Beside each driven wheel of a small indoor robot, a post ties the upper deck plate to the bottom plate and keeps their facing sides 160 mm apart. Both plates, 4 mm thick below and 3 mm above, have a 6.6 mm hole for an M6 screw on the post's axis, and the tyre's inner face passes 19.5 mm from that axis. A wheel spring 86 mm away pushes the deck up with as much as 165 N, and a hard bump may pull on the post with 1 kN; we need 4,000 a year.

A post in tension between two plates needs square ends and good threads, and little else. I turn it from 16 mm 6061 bar, faced to 160 mm, with 0.5 mm chamfers.

Each end is tapped M6, 15 mm deep, and drilled 3 mm deeper for the tap. An M6 × 16 screw then engages 12 mm through the lower plate and 13 mm through the upper one, about two diameters, which suits threads in aluminium.

The 16 mm diameter leaves a 5 mm wall round the thread and clears the tyre by 11.5 mm. At the tapped ends the section is π/4 × (16² − 6²) = 173 mm², so 1 kN gives 6 MPa. The screw is the weaker link: 1,000 N on 20 mm² is 50 MPa.

CAD program (FreeCAD, mm):

```python
"""Side post."""

import FreeCAD as App
import Part
from FreeCAD import Vector

PITCH = {3: 0.5, 4: 0.7, 5: 0.8, 6: 1.0}
BOTTOM_T = 4
PLATE_Z = 27
PLATE_TOP = PLATE_Z + BOTTOM_T
TOP_PLATE_Z = 191
DECK_POST_D = 16
TAP_DEPTH = 15


def tapped(shape, face_at, inward, d, depth):
    """Blind threads into the face that lies in the plane, drilled three pitches deeper."""
    core, drilled = d - PITCH[d], depth + 3 * PITCH[d]
    shape = shape.cut(Part.makeCylinder(d / 2, depth, face_at, inward))
    return shape.cut(Part.makeCylinder(core / 2, drilled, face_at, inward))


SIDE_POST_H = TOP_PLATE_Z - PLATE_TOP
d = DECK_POST_D
length = SIDE_POST_H

post = Part.makeCylinder(d / 2, length)
post = post.makeChamfer(0.5, [e for e in post.Edges if isinstance(e.Curve, Part.Circle)])
post = tapped(post, Vector(0, 0, length), Vector(0, 0, -1), 6, TAP_DEPTH)
post = tapped(post, Vector(0, 0, 0), Vector(0, 0, 1), 6, TAP_DEPTH)

result = post
Part.show(result)
```
